We need the case of a worm reducer, 3,000 a year. Measure from where the output axis meets the wheel's middle plane.

- Worm axis: 130 mm above. Its bearings are 85 mm outside, backed 130 mm towards the motor, and 72 mm outside, backed 129.5 mm the other way.
- Motor flange: seats at 145 mm, with an 85 mm spigot and six M8 screws on 104 mm.
- Near side: a 110 x 20 mm ball bearing from 44 mm out, then a 90 x 10 mm seal. Machines bolt on at 81 mm, with 180 mm centring and eight M12 on 215 mm.
- Far side: a cover seats at 62 mm, with a 234 mm spigot and eight M8 screws on 252 mm. The 218 mm wheel enters here.
- Base: 147.5 mm below, four M14 bolts at 200 x 120 mm.
- Other mountings: the same four bolts at the top, 187.5 mm above, or four M14 in the end away from the motor, at 147.5 mm. Those are 240 mm apart in height and 120 mm across, the lower pair 100 mm below.
- Oil: four M16 x 1.5 plugs, which are two sight glasses, a breather and a drain.

Worm thrust reaches 24 kN either way. The case holds hot oil and must shed about 0.75 kW.

The case must hold two crossed shafts in line, stay oil-tight and lose heat. Grey iron, sand-cast round one core, gives the hollow shape and the fins in one piece.

The mould parts in the middle plane, with 1.2° of draft. Walls are nominally 7 mm and the feet 15 mm. The core is carried through the side opening and the worm bores. The pads are milled first, and both bore lines are then turned from the finished base.

Both worm seats are in the one casting, so no joint crosses them. The 234 mm opening clears the wheel by 8 mm all round.

The far worm bearing is held by a circlip in a 75 mm groove. Its shoulder has 346 mm², so 24 kN presses on it at 69 MPa. Bosses on the walls give the cover and flange screws blind threads, which cannot leak. Fins about 5 mm thick stand along the worm tunnel on both sides.

The part in build123d (millimetres):

```python
"""Housing. The origin is where the output axis meets the wheel's middle plane; the output axis is z, with the near side at +z, y is up and the motor is at -x."""

from functools import cache
from math import cos, radians, sin, tan
from build123d import *

CENTRES = 130
BALL_OD = 110
BALL_W = 20
INPUT_OD = 85
TAIL_OD = 72
HUB_SEAL_OD = 90
CLIP_GROOVE_D = 75
CLIP_GROOVE_W = 2.65
CLIP_T = 2.5
WORM_SHIM_T, WHEEL_SHIM_T = 3, 1  # packs that set both end plays and centre the wheel under the worm
PLUG_D = 16
PLUG_L = 12
PLUG_SEAT_D = 24
PORT_DEPTH = 23
DRAFT, STOCK, PAD_STOCK, BLEND = 1.2, 2.5, 4, 3
LEFT, RIGHT, BASE, TOP, PAD_Z, PAD_T = -145, 147.5, -147.5, 187.5, 77.5, 15
PAD_X, PAD_LOW, PAD_HIGH, RAMP, CORNER = 82, -83, 122, 8, 5  # where the corner pads end
WALL_X, WALL_LOW, WALL_HIGH, WALL_Z, WALL = 138, -141.5, 181.5, 70, 7
BULGE_R, BULGE_IN_R = 143, 134.5
BAND_PITCH, BAND_W, BAND_H = 38, 24, 1.5  # flat ribs round the outside
CHAMBER_Z, CHAMBER_LOW, CHAMBER_HIGH = 56, -66, 114
WEB_Z, SUMP_X, TUNNEL_R, TUNNEL_TAIL_R = 40, 55, 50, 44  # the tunnel narrows past the washers of M14 mounting screws
FIN_X, FIN_Y, FIN_PITCH, FIN_T, FIN_ROOT_Z, SPINE_W = 64, 136.5, 10, 5.5, 60, 28
SHORT_FINS = [(90, 101), (100, 91), (109, 81)]  # inner end and height
DRUM_R, DRUM_Z = 127, 71
MOUNT_D, MOUNT_X, MOUNT_Z, MOUNT_YS = 16, 100, 60, (-100, 140)
SIGHT_AT = (117, 57, CHAMBER_Z - 1.5)  # oil level with the worm below the wheel
LEVEL_AT = (-95, 108, 1 - WALL_Z)  # oil level with the worm on top; takes the breather with the cover or the motor up
BREATHER_AT = (-62, 182.5, 0)
DRAIN_AT = (RIGHT - 5, -122, 0)
PLATE_L = 40
PLATE_W = 18
PLATE_Y = 183.5
TAIL_CUP_X = 129.5  # back of the far bearing
END_PLAY = 0.12  # shimmed to 0.10 to 0.15 cold, which the warm worm takes up
CLIP_X = TAIL_CUP_X + WORM_SHIM_T + CLIP_T + END_PLAY  # outer flank of the circlip's groove
INPUT_SEAT_X, TAIL_SEAT_X = -104, 108  # inner ends of the worm bores
FACE_Z, FACE_R, SPIGOT_Z, SPIGOT_D, SPIGOT_IN_R = 81, 125, 85, 180, 84
FACE_PCD, FACE_HOLE = 215, (12, 1.75, 21, 25)  # thread, pitch, tapped and drilled depth
SCALLOPS, SCALLOP_R, LAND, SPOKE_W, POCKET_IN_R = (166, 8, 22.5), 55, 5.5, 29, 97
RECESS_Z, RIB_Z, RIB_W, BOSS_R, BOSS_FOOT_R, BOSS_Z = 74, 78, 10, 51, 54, 84
BALL_Z, BALL_BOSS_R, BALL_SHOULDER_D, BALL_RELIEF = 44, 64, 100, 3  # inner face of the output bearings
BALL_BACK, BALL_SHOULDER_Z = BALL_Z + BALL_W, BALL_Z + BALL_W + WHEEL_SHIM_T
COVER_Z, COVER_R, OPENING_D = 62, 136, 234
COVER_FLAT, COVER_GAP, COVER_GAP_R = DRUM_R, 5, 40  # eight flats leave headroom for the foot bolts
COVER_IN_Z = 43
COVER_IN_R = 107
COVER_PCD = 252
SCREW_D = 8
SCREW_PITCH = 1.25
SCREW_HOLE = (SCREW_D, SCREW_PITCH, 15, 18)
COVER_PARTING = 68
NECK_R = 60
FLANGE_PCD = 104
RIM_W = 38
FACE_HOLES = (FACE_PCD / 2, 8, 0)
COVER_SCREWS, FLANGE_SCREWS = (COVER_PCD / 2, 8, 22.5), (FLANGE_PCD / 2, 6, 30)
SIDE_BORE = [(BALL_OD / 2 + 2, BALL_Z - 3), (BALL_OD / 2, BALL_Z - 1), (BALL_OD / 2, BALL_SHOULDER_Z), (BALL_SHOULDER_D / 2, BALL_SHOULDER_Z),
             (BALL_SHOULDER_D / 2, BALL_BACK + BALL_RELIEF), (HUB_SEAL_OD / 2, BALL_BACK + BALL_RELIEF), (HUB_SEAL_OD / 2, BOSS_Z - 1.5), (HUB_SEAL_OD / 2 + 0.5, BOSS_Z)]
SIDE_FACE = [(BALL_BOSS_R, BOSS_Z), (BALL_BOSS_R, SPIGOT_Z), (SPIGOT_D / 2 - 0.5, SPIGOT_Z), (SPIGOT_D / 2, SPIGOT_Z - 0.5), (SPIGOT_D / 2, FACE_Z), (COVER_R, FACE_Z)]
WORM_BORE = [(INPUT_OD / 2 + 1, LEFT), (INPUT_OD / 2, LEFT + 2), (INPUT_OD / 2, INPUT_SEAT_X + 1), (TAIL_OD / 2, INPUT_SEAT_X + 1), (TAIL_OD / 2, RIGHT - 1), (TAIL_OD / 2 + 0.5, RIGHT)]
CLIP_GROOVE = [(TAIL_OD / 2 - 1, CLIP_X - CLIP_GROOVE_W), (CLIP_GROOVE_D / 2, CLIP_X - CLIP_GROOVE_W), (CLIP_GROOVE_D / 2, CLIP_X), (TAIL_OD / 2 - 1, CLIP_X)]
COVER_BORE = [(OPENING_D / 2 + 1, -COVER_Z), (OPENING_D / 2, 2.5 - COVER_Z), (OPENING_D / 2, -RIM_W / 2)]
UP = (Align.CENTER, Align.CENTER, Align.MIN)
DOWN = (Align.CENTER, Align.CENTER, Align.MAX)
WORM_AXIS = Plane.YZ.shift_origin((0, CENTRES, 0))
SIGHT_PORT = Location(SIGHT_AT)
LEVEL_PORT = Location(LEVEL_AT, (180, 0, 0))
BREATHER_PORT = Location(BREATHER_AT, (-90, 0, 0))
DRAIN_PORT = Location(DRAIN_AT, (0, 90, 0))
PORTS = (SIGHT_PORT, LEVEL_PORT, BREATHER_PORT, DRAIN_PORT)
PLATE_SEAT = Location((0, PLATE_Y, 0), (-90, 0, 90))


def polar(r, angle):
    return r * cos(radians(angle)), r * sin(radians(angle))


def tap_drill(d, pitch):
    return round(d - pitch, 1)


def turned(outline, blends=(), radius=BLEND):
    """A body of revolution about z from (r, z) corners; those listed in blends are rounded."""
    with BuildPart() as body:
        with BuildSketch(Plane.XZ) as section:
            Polygon(*outline, align=None)
            if blends:
                fillet([section.vertices().sort_by_distance(outline[k])[0] for k in blends], radius)
        revolve(axis=Axis.Z)
    return body.part


def span(x0, x1, y0, y1, radius=0):
    """A rectangle between those sides."""
    with BuildSketch() as outline:
        with Locations(((x0 + x1) / 2, (y0 + y1) / 2)):
            Rectangle(abs(x1 - x0), abs(y1 - y0))
        if radius:
            fillet(outline.vertices(), radius)
    return outline.sketch


def octagon(flat, radius=0):
    with BuildSketch() as outline:
        RegularPolygon(flat, 8, major_radius=False, rotation=22.5)
        if radius:
            fillet(outline.vertices(), radius)
    return outline.sketch


def drafted(sketch, z0, z1, edge=0, draft=DRAFT):
    """The sketch drawn from z0 to z1, narrowing by the draft, with its far edge rounded."""
    with BuildPart() as body:
        with BuildSketch(Plane.XY.offset(z0)):
            add(sketch)
        extrude(amount=abs(z1 - z0), taper=draft)
        if edge:
            fillet(body.edges().group_by(Axis.Z)[-1], edge)
    return body.part if z1 > z0 else body.part.mirror(Plane.XY.offset(z0))


def tapped(d, pitch, thread, depth):
    """A blind tapped hole down from z = 0, with the drill's point."""
    r = tap_drill(d, pitch) / 2
    return turned([(0, 0), (0, -depth - r * tan(radians(20))), (r, -depth), (r, -thread), (d / 2, -thread), (d / 2, 0)])


@cache
def side_face_casting():
    """The scalloped mounting face with its spigot, seal boss and ribs, as cast."""
    with BuildSketch() as star:
        Circle(FACE_R + 0.5)
        with PolarLocations(*SCALLOPS):
            Circle(SCALLOP_R - 0.5, mode=Mode.SUBTRACT)
    with BuildSketch() as pockets:
        Circle(FACE_R - LAND)
        Circle(POCKET_IN_R, mode=Mode.SUBTRACT)
        with PolarLocations(*SCALLOPS):
            Circle(SCALLOP_R + LAND, mode=Mode.SUBTRACT)
        with PolarLocations(*FACE_HOLES):
            Rectangle(40, SPOKE_W, mode=Mode.SUBTRACT)
        fillet(pockets.vertices(), 2.5)
    with BuildSketch() as bays:
        Circle(SPIGOT_IN_R - 1)
        Circle(BOSS_FOOT_R, mode=Mode.SUBTRACT)
        with PolarLocations(BOSS_R, 6, 30):
            Rectangle(SPIGOT_IN_R, RIB_W, mode=Mode.SUBTRACT)
        fillet(bays.vertices(), BLEND)
    with BuildPart() as face:
        add(drafted(star.sketch, DRUM_Z, FACE_Z + STOCK, draft=3))
        add(drafted(pockets.sketch, FACE_Z + STOCK, RECESS_Z + 1, 1.5, 3), mode=Mode.SUBTRACT)
        add(turned([(0, RIB_Z), (SPIGOT_D / 2 + 3, RIB_Z), (SPIGOT_D / 2 + 2, SPIGOT_Z + STOCK), (0, SPIGOT_Z + STOCK)]))
        add(turned([(BOSS_FOOT_R, RIB_Z), (SPIGOT_IN_R - 1, RIB_Z), (SPIGOT_IN_R + 0.5, SPIGOT_Z + STOCK), (BOSS_R - 1.5, SPIGOT_Z + STOCK)]), mode=Mode.SUBTRACT)
        add(drafted(bays.sketch, RIB_Z, RECESS_Z, 2, 5), mode=Mode.SUBTRACT)
    return face.part


@cache
def side_face_cuts():
    """What is machined off a side face: face, spigot, seal bore, bearing seat and eight tapped holes."""
    over = SPIGOT_Z + 2 * STOCK
    with BuildPart() as cuts:
        add(turned([(0, SIDE_BORE[0][1]), *SIDE_BORE, *SIDE_FACE, (COVER_R, over), (0, over)]))
        with Locations((0, 0, FACE_Z)), PolarLocations(*FACE_HOLES):
            add(tapped(*FACE_HOLE))
    return cuts.part


def housing_outline():
    """Walls, flat ribs and corner pads at the parting, with stock on the pads."""
    with BuildSketch() as outline:
        add(span(-WALL_X, WALL_X, WALL_LOW, WALL_HIGH))
        Circle(BULGE_R)
        add(span(-BULGE_R - 1, BULGE_R + 1, WALL_LOW, WALL_HIGH), mode=Mode.INTERSECT)
        bands = [Location((k * BAND_PITCH, y), turn) for k in (-1, 0, 1) for y, turn in ((WALL_HIGH, 0), (WALL_LOW, 180))]
        bands += [Location((s * WALL_X, k * BAND_PITCH), -90 * s) for k in (-1.5, 1.5, 2.5) for s in (-1, 1)]
        bands += [Location(polar(BULGE_R - 0.5, a), a - 90) for a in (-7, 7, 173, 187)]
        with Locations(*bands):
            Trapezoid(BAND_W + 6, 2 * BAND_H, 30)
        for x, y, end in [(x, y, end) for x in (LEFT, RIGHT) for y, end in ((TOP, PAD_HIGH), (BASE, PAD_LOW))]:
            u, v = x / abs(x), y / abs(y)
            corners = [(u * (PAD_X - 10), y - v * 10), (u * (PAD_X + PAD_STOCK), y + v * PAD_STOCK), (x - u * (CORNER + 2), y + v * PAD_STOCK),
                       (x + u * PAD_STOCK, y - v * (CORNER + 2)), (x + u * PAD_STOCK, end + v * PAD_STOCK), (x - u * 12, end - v * 12)]
            Polygon(*corners[::int(-u * v)], align=None)
    return outline.sketch


def housing_half():
    """One mould half of the housing: frame, pockets, worm tunnel and fins."""
    left, right, low, high = LEFT + PAD_T, RIGHT - PAD_T - 1, BASE + PAD_T, TOP - PAD_T + 1
    with BuildSketch() as inside:
        Circle(BULGE_IN_R)
        add(span(-BULGE_R, BULGE_R, CHAMBER_LOW, CHAMBER_HIGH), mode=Mode.INTERSECT)
        add(span(left, right, low, high))
        fillet(inside.vertices(), 4)
    with BuildSketch() as fins:
        for k in range(4):
            add(span(-FIN_X, FIN_X, FIN_Y + k * FIN_PITCH - FIN_T / 2, FIN_Y + k * FIN_PITCH + FIN_T / 2))
        for s, wall in ((-1, left + 1), (1, right - 1)):  # the grooves between the short fins end round at the walls
            add(span(wall, s * (WALL_X - 3), SHORT_FINS[0][1], SHORT_FINS[-1][1]))
            for x, y in SHORT_FINS:
                add(span(s * x, s * (WALL_X - 3), y - FIN_T / 2, y + FIN_T / 2))
        fillet(fins.vertices(), 2.2)
    tunnel = split(WORM_AXIS * Cone(TUNNEL_R, TUNNEL_TAIL_R, 2 * WALL_X - 6), Plane.XY.offset(10))
    with BuildPart() as half:
        add(drafted(housing_outline(), 0, PAD_Z))
        for plane, a, b in ((Plane.XZ, -PAD_X, PAD_X), (Plane.YZ, PAD_LOW, PAD_HIGH)):  # the walls are narrower than the pads
            with BuildSketch(plane):
                Polygon((a, PAD_Z), (a + RAMP, WALL_Z), (b - RAMP, WALL_Z), (b, PAD_Z), align=None)
            extrude(amount=2 * TOP, both=True, mode=Mode.SUBTRACT)
        add(drafted(inside.sketch, PAD_Z, WEB_Z, BLEND), mode=Mode.SUBTRACT)
        add(tunnel)
        fillet(half.edges(Select.NEW), 2.5)
        add(drafted(span(-SUMP_X, SUMP_X, low - 3, CHAMBER_LOW - 10), WEB_Z - 1, WALL_Z))
        fillet(half.edges(Select.NEW).filter_by_position(Axis.Z, 0, WALL_Z - 1), 2.5)
        add(drafted(span(-WALL_X + 2, WALL_X - 2, CHAMBER_LOW, CHAMBER_HIGH), WEB_Z - 1, CHAMBER_Z, 2))
        add(drafted(span(-FIN_X - 3, FIN_X + 3, CHAMBER_HIGH - 14, high + 4), WEB_Z - 1, FIN_ROOT_Z, 2))
        fillet(half.edges(Select.NEW), 1.5)
        add(drafted(span(-SPINE_W / 2, SPINE_W / 2, CHAMBER_HIGH, high + 3), FIN_ROOT_Z, WALL_Z - 3, 1.5))
        add(drafted(fins.sketch, CHAMBER_Z, WALL_Z - 0.5, 1.8))
        with Locations(WORM_AXIS.offset(LEFT + 10)), Locations((0, FLANGE_PCD / 2)):  # boss of a flange screw
            add(turned([(0, 0), (9, 0), (9, 19), (0, 19)], [2]))
    return half.part


@cache
def housing_casting():
    """The outside of the housing as it leaves the sand."""
    with BuildSketch() as drum:
        Circle(DRUM_R + 0.5)
        with Locations(SIGHT_AT[:2]):
            Circle(18, mode=Mode.SUBTRACT)
        fillet(drum.vertices(), 4)
    with BuildSketch() as seat:  # of the cover, run into both end walls
        add(octagon(COVER_FLAT, 20))
        Rectangle(2 * WALL_X - 6, 100)
    with BuildPart() as ends:  # round pads at both ends of the worm bore
        with Locations(WORM_AXIS.offset(-WALL_X + 3)):
            Cylinder(NECK_R, 20, align=DOWN)
        with Locations(WORM_AXIS.offset(WALL_X - 3)):
            Cylinder(TUNNEL_R, 20, align=UP)
        envelope = drafted(span(LEFT - PAD_STOCK, RIGHT + PAD_STOCK, BASE, TOP + PAD_STOCK), 0, PAD_Z)
        add(envelope + envelope.mirror(Plane.XY), mode=Mode.INTERSECT)
    with BuildPart() as casting:
        add(housing_half())
        mirror(about=Plane.XY)
        add(ends.part)
        add(drafted(drum.sketch, WEB_Z, DRUM_Z, 1))
        add(side_face_casting())
        with Locations(LEVEL_PORT):
            add(turned([(0, WEB_Z - WALL_Z), (19, WEB_Z - WALL_Z), (18, 2), (0, 2)]))
        with Locations(Plane(BREATHER_AT, z_dir=(0, 1, 0))):
            add(turned([(0, -4), (18, -4), (15, 2), (0, 2.5)]))
        with Locations(Plane((0, PLATE_Y, 0), x_dir=(0, 0, 1), z_dir=(0, 1, 0))):
            Box(PLATE_L + 2, PLATE_W + 1, 4)
        add(drafted(seat.sketch, -WEB_Z, -COVER_Z - STOCK))
    return casting.part


@cache
def housing_room():
    """The cored room for gears and oil, with stock in its bores."""
    x, low, high = WALL_X - WALL, WALL_LOW + WALL + 1, WALL_HIGH - WALL - 1
    with BuildSketch() as chamber:
        Circle(OPENING_D / 2 + 1)
        add(span(-x, x, CHAMBER_LOW + WALL, CHAMBER_HIGH - WALL))
        add(span(-FIN_X + 5, FIN_X - 5, 0, high))
        fillet(chamber.vertices(), 8)
    with BuildPart() as room:
        add(drafted(span(-x + 0.5, x - 0.5, low, CENTRES, 8), 0, WEB_Z - WALL, BLEND))
        add(drafted(chamber.sketch, 0, CHAMBER_Z - WALL, BLEND))
        mirror(about=Plane.XY)
        with Locations(LEVEL_AT[:2]):  # pocket behind the level port
            Cone(10, 11, CHAMBER_Z - WALL, align=DOWN)
        with Locations((0, 0, 1 - COVER_IN_Z)):  # collar round the cover's spigot
            Cone(OPENING_D / 2 + WALL, OPENING_D / 2 + 4, WALL + 1, align=DOWN, mode=Mode.SUBTRACT)
        with Locations(WORM_AXIS):
            Cone(TUNNEL_R - WALL + 0.5, TUNNEL_TAIL_R - WALL, 2 * x - 10)
            for s, seat, r in ((-1, INPUT_SEAT_X, NECK_R + 1), (1, TAIL_SEAT_X, TUNNEL_R)):  # bosses of the worm bearings
                add(turned([(0, seat), (r, seat), (r, s * WALL_X), (0, s * WALL_X)], [1]), mode=Mode.SUBTRACT)
            Cylinder(INPUT_OD / 2 - STOCK, -LEFT + 10, align=DOWN)
            Cylinder(TAIL_OD / 2 - STOCK, RIGHT + 10, align=UP)
        with PolarLocations(*COVER_SCREWS):  # bosses of the cover screws
            add(turned([(0, 2 - WEB_Z), (0, -COVER_Z), (11.5, -COVER_Z), (11, 2 - WEB_Z)], [3]), mode=Mode.SUBTRACT)
        with Locations(SIGHT_PORT, BREATHER_PORT):  # bosses for the whole thread of the plugs
            Cylinder(PLUG_D / 2 + 6, PLUG_L, align=DOWN, mode=Mode.SUBTRACT)
        Cylinder(OPENING_D / 2 - 2 * STOCK, PAD_Z, align=DOWN)
        with Locations((0, 0, BALL_Z - 2)):
            Cylinder(BALL_BOSS_R + 5, BALL_W, align=UP, mode=Mode.SUBTRACT)
        add(bearing_room())
    return room.part


@cache
def bearing_room():
    """The cast hollow inside a side face, between the bosses of the bearing and of the tapped holes, and the rough bore."""
    floor, mouth, shoulder, seal = RECESS_Z - WALL, BALL_Z - 2, BALL_SHOULDER_Z - STOCK, HUB_SEAL_OD / 2 - 3
    boss = FACE_Z - FACE_HOLE[3] - WALL + 1
    with BuildPart() as room:
        add(turned([(0, 0), (COVER_IN_R + 2, 0), (COVER_IN_R - 1, floor), (BALL_BOSS_R + 1, floor), (BALL_BOSS_R, mouth), (BALL_OD / 2 - 2, mouth),
                    (BALL_OD / 2 - 3, shoulder), (seal + 0.5, shoulder), (seal, COVER_PARTING), (seal + 0.8, SPIGOT_Z + 5), (0, SPIGOT_Z + 5)], [2, 3, 4, 6]))
        with PolarLocations(FACE_PCD / 2 - 2, 8):
            add(turned([(0, boss), (10, boss), (11, floor), (0, floor)], [1]), mode=Mode.SUBTRACT)
    return room.part


with BuildPart() as housing:
    add(housing_casting())
    add(housing_room(), mode=Mode.SUBTRACT)
    extrude(span(LEFT, RIGHT, BASE, TOP), 2 * PAD_Z, both=True, mode=Mode.INTERSECT)  # machined pads
    add(side_face_cuts(), mode=Mode.SUBTRACT)
    with BuildSketch(Plane.XY.offset(-COVER_Z)):
        add(octagon(COVER_FLAT + COVER_GAP, COVER_GAP_R))
    extrude(amount=COVER_Z - PAD_Z, mode=Mode.SUBTRACT)
    add(turned([(0, -COVER_Z), *COVER_BORE, (0, -RIM_W / 2)]), mode=Mode.SUBTRACT)
    with Locations(WORM_AXIS):
        add(turned([(0, LEFT), *WORM_BORE, (0, RIGHT)]) + turned(CLIP_GROOVE), mode=Mode.SUBTRACT)
    with Locations(WORM_AXIS.offset(LEFT)), PolarLocations(*FLANGE_SCREWS):
        add(tapped(*SCREW_HOLE), rotation=(180, 0, 0), mode=Mode.SUBTRACT)
    with Locations((0, 0, -COVER_Z)), PolarLocations(*COVER_SCREWS):
        add(tapped(*SCREW_HOLE), rotation=(180, 0, 0), mode=Mode.SUBTRACT)
    with Locations(Plane.ZX.offset(BASE), Plane.ZX.offset(TOP)), GridLocations(2 * MOUNT_Z, 2 * MOUNT_X, 2, 2):
        Cylinder(MOUNT_D / 2, 2 * PAD_T + 4, mode=Mode.SUBTRACT)
    with Locations(Plane.YZ.offset(RIGHT)), Locations(*[(y, s * MOUNT_Z) for y in MOUNT_YS for s in (-1, 1)]):
        Cylinder(MOUNT_D / 2, 2 * PAD_T + 6, mode=Mode.SUBTRACT)
    with Locations(*PORTS):
        Cylinder(PLUG_SEAT_D / 2, 15, align=UP, mode=Mode.SUBTRACT)
        Cylinder(PLUG_D / 2, PORT_DEPTH, align=DOWN, mode=Mode.SUBTRACT)
    with Locations(PLATE_SEAT):
        Box(PLATE_L + 10, PLATE_W + 10, 5, align=UP, mode=Mode.SUBTRACT)

result = housing.part
```
